Needed: 20 plates a year that carry a gripper on the front ends of two sliding rods. Datum: midway between the rods, on the rear face; x across, y up.

- Rods: 6 mm, hardened, at (±33, 0), entering from the rear, with M3 threads in their ends.
- Gripper on the front face: 42 mm wide, 28 mm high. M4 threads at (14, 4) and (−14, −4); slip holes for 3 mm dowels at (±5, 0).
- The gripper must return to the same place after removal.
- Load: about 2 N m in the vertical plane when the arm stops hard with a moulding held.
- Room: an air cylinder lies from 17 mm above the datum, and the plate passes beneath it.

Two rods share 2 N m, so each seat takes 1 N m. A seat reamed 6.02 mm over 5.5 mm sees about 6 × 1000 / (6 × 5.5²) = 33 MPa on its wall. That is low enough for aluminium 6061-T6 and leaves the M3 end screws with tension only. Each rod goes 6 mm in, and the remaining 2 mm carries the screw head.

The plate is a milled bar, 80 × 20 × 8 mm. Its top edge, 10 mm above the rods, clears the cylinder by 7 mm.

Dowels locate the gripper and screws only clamp it. The dowel holes are 2.98 mm so that the pins stay in the plate when the gripper comes off; the M4 holes are 4.5 mm. The screws go in from the rear.

There are no pockets: the bar weighs only about 33 g.

The part in CadQuery (millimetres):

```python
"""Large front plate."""

import cadquery as cq

CLEAR = {2: 2.4, 2.5: 2.9, 3: 3.4, 4: 4.5, 5: 5.5, 6: 6.6}
LEAD_IN = 0.3
TIGHT, EASY = -0.02, 0.02  # reamed holes that hold a dowel, or slip over it
ROD_Y = 33
ROD_D = 6
PLATE_T = 8
PLATE_W = 80
PLATE_H = 20
ROD_SEAT_D = ROD_D + EASY
ROD_SEAT = 6
ROD_REAMED = 5.5
MOUNT = 14
MOUNT_SKEW = 4
MOUNT_PIN = 3
MOUNT_PIN_X = 5
SIDES = (-1, 1)

PIN_D = MOUNT_PIN + TIGHT
ROD_PLACES = [(s * ROD_Y, 0) for s in SIDES]
MOUNT_SCREWS = [(s * MOUNT, s * MOUNT_SKEW) for s in SIDES]
MOUNT_PINS = [(s * MOUNT_PIN_X, 0) for s in SIDES]

plate = cq.Workplane("XY").box(PLATE_W, PLATE_H, PLATE_T, centered=(True, True, False))

# rod seats, from the underside
plate = (
    plate.faces("<Z").workplane()
    .pushPoints(ROD_PLACES).hole(CLEAR[3])
    .faces("<Z").workplane()
    .pushPoints(ROD_PLACES).hole(ROD_D - 0.1, ROD_SEAT)
    .faces("<Z").workplane()
    .pushPoints(ROD_PLACES)
    .cskHole(ROD_SEAT_D, ROD_SEAT_D + 2 * LEAD_IN, 90, depth=ROD_REAMED)
)

# mount screws and dowels, from the top
plate = (
    plate.faces(">Z").workplane(origin=(0, 0, PLATE_T))
    .pushPoints(MOUNT_SCREWS).hole(CLEAR[4])
    .faces(">Z").workplane(origin=(0, 0, PLATE_T))
    .pushPoints(MOUNT_PINS).cskHole(PIN_D, PIN_D + 2 * LEAD_IN, 90)
)

result = plate
```
